Job: hold the stator and both bearings of a miniature outer-rotor motor, and fix them to a flat plate. 80,000 a year.

Heights are from the plate's face, on the motor's axis:
- Two M1.4 x 0.3 screws, 6.6 mm apart, enter from below and reach 1.85 mm up.
- Two bushes, 2.02 mm across and 1.8 mm long with a 0.3 mm flange, enter from opposite ends. The lower flange, 2.6 mm across, lies below the plate's face, in a 2.7 mm hole through the plate.
- The rotor's two stop faces are 6.85 mm apart. Between them lie this part, both flanges, two 0.1 mm washers and 0.1 mm of total play.
- The stator, 3.04 mm in the bore and 2.0 mm high, is centred at 4.4 mm and must not turn.
- Coils hang down to 2.8 mm, outside a radius of 2.2 mm. The rotor's skirt ends at 3.1 mm.

Loads are 15 N along the axis in a fall, 2 N mm of torque and 0.43 N of whirling side pull at 55,000 rpm. Keep it light.

The stop faces fix the height: 6.85 less two flanges, two washers and the play leaves 5.95 mm. This length sets the rotor's end play, so it needs a fine tolerance.

I turn the part from aluminium 6061-T6, which is light and leads heat from the stator to the flange. Tube, seat and bore come from one chucking, so stator and shaft share an axis. The flange is then milled and tapped, and the part is anodised.

The tube is 3.0 mm outside and 2.0 mm inside. That leaves a 0.5 mm wall, a 0.02 mm bond gap to the stator and a 0.02 mm press on the bushes. A seat 3.8 mm across stops the stator at 3.4 mm, which centres it at 4.4 mm and stays inside the coils.

The flange is 2 mm thick, so the screws engage for 1.85 mm without coming through. Two ears of 1.4 mm radius carry the threads.

The part in CadQuery (millimetres):

```python
"""Motor base. A flange with two tapped ears, the stator's seat and the tube for the bushes."""

from math import hypot
import cadquery as cq

MOTOR_SCREW_PITCH = 6.6             # two M1.4 screws, spaced along y
SCREW_D = 1.4
BASE_T, BASE_D, BASE_EAR_R = 2, 5, 1.4
SEAT_D, STATOR_Z, TUBE_D, TUBE_TOP, LEAD_IN = 3.8, 3.4, 3, 5.95, 0.1
BUSH_D = 2


def at_neck(edge):
    """Is this upright edge a corner between the round flange and an ear?"""
    c = edge.Center()
    return abs(hypot(c.x, c.y) - BASE_D / 2) < 0.01 and abs(c.y) > 1


ears = (
    cq.Workplane("XY")
    .slot2D(MOTOR_SCREW_PITCH + 2 * BASE_EAR_R, 2 * BASE_EAR_R, 90)
    .extrude(BASE_T)
)
flange = (
    cq.Workplane("XY")
    .circle(BASE_D / 2)
    .extrude(BASE_T)
    .union(ears)
    .edges("|Z")
    .filter(at_neck)
    .fillet(1.6)
)

seat = cq.Workplane("XY").circle(SEAT_D / 2).extrude(STATOR_Z)
tube = cq.Workplane("XY").circle(TUBE_D / 2).extrude(TUBE_TOP).faces(">Z").edges().chamfer(0.15)

base = flange.union(seat).union(tube)
base = base.cut(cq.Workplane("XY").circle(BUSH_D / 2).extrude(TUBE_TOP))
base = (
    base.edges("%CIRCLE")
    .filter(lambda e: abs(e.radius() - BUSH_D / 2) < 0.01)
    .chamfer(LEAD_IN)
)
base = (
    base.faces("<Z")
    .workplane(origin=(0, 0, 0))
    .pushPoints([(0, MOTOR_SCREW_PITCH / 2), (0, -MOTOR_SCREW_PITCH / 2)])
    .hole(SCREW_D)
)

result = base
```
